If a centrifuge rotor bursts at 11,000 rpm, about 12.6 kJ is let loose. This part surrounds the chamber and must catch the pieces. Heights are from the floor sheet, radii from the rotor's axis.

- Rotor: 110 to 221 mm high, its domed lid up to 234.5 mm, the steel knob in the lid's middle up to 254.5 mm.
- Chamber bowl inside: 242 mm across, from 94 mm up; its flange overhangs at 251.5 mm.
- Anchors: steel feet 32 mm wide and 30 mm high, their upright faces at 127 mm radius, each with one M6 screw at 142 mm. The feet reach out to 151.5 mm.
- Housing flanges lie on the floor from 143 mm to the left and right of the axis.
- In front, electronics 280 mm wide and 73 mm high come within 89 mm of the axis and slide out forward.
- Estimated twist in a burst: 6 kN m.
- Yearly need: 1,500.

A closed ring takes an outward blow in tension, and ductile steel stretches before it tears. I choose 3 mm S235, cut flat by laser with its legs, rolled, welded at one seam and to the feet, then powder coated.

The outside radius is 127 mm, to meet the feet. That leaves 3 mm round the bowl. The ring runs from 93 to 241 mm high: 17 mm below the rotor, 6.5 mm above its lid, and clear above the electronics. The knob stands 13.5 mm higher than the ring, and the bowl's flange leaves no room to cover it all.

Six legs, each about 53 mm wide, end 6 mm above the floor. They stand at 28°, 64°, 116°, 152°, 208° and 332°, counted from the right toward the rear. A foot straight to the side would reach 151.5 mm and hit the housing flange at 143; at 28° its corner stays at 141. About 100° at the front is free for the electronics.

The ring weighs 3.4 kg. Whether it holds a burst must be shown by test, and so must whether the knob stays inside the machine.

The part in CadQuery (millimetres):

```python
"""Guard ring. z = 0 is the bench under the machine; the floor sheet's top, from which the brief counts heights, lies at z = 17."""

import cadquery as cq

DECK = 271
FOOT_H = 15
SHEET = 2
FLOOR = FOOT_H + SHEET
GUARD_R = 127
GUARD_T = 3
GUARD_LOW = 110
GUARD_TOP = 258
LEG_W = 54
LEG_ANGLES = (-28, 28, 64, 116, 152, 208)  # six M6 screws anchor the guard against 6 kN m; the front is left open for the drive board


def ring(outer, inner, height):
    return cq.Workplane("XY").circle(outer / 2).circle(inner / 2).extrude(height)


# tapered leg, running out past the ring so that the ring alone shapes its outer face
leg = (
    cq.Workplane("XY", origin=(0, 0, FLOOR + 2 * GUARD_T))
    .polyline([
        (GUARD_R / 2, -LEG_W / 4),
        (GUARD_R * 3 / 2, -LEG_W * 3 / 4),
        (GUARD_R * 3 / 2, LEG_W * 3 / 4),
        (GUARD_R / 2, LEG_W / 4),
    ])
    .close()
    .extrude(GUARD_LOW)
)

guard = (
    cq.Workplane("XY", origin=(0, 0, GUARD_LOW))
    .circle(GUARD_R + 1)
    .extrude(GUARD_TOP - GUARD_LOW)
)
for a in LEG_ANGLES:
    guard = guard.union(leg.rotate((0, 0, 0), (0, 0, 1), a))
guard = guard.intersect(ring(2 * GUARD_R, 2 * (GUARD_R - GUARD_T), DECK)).clean()

result = guard
```
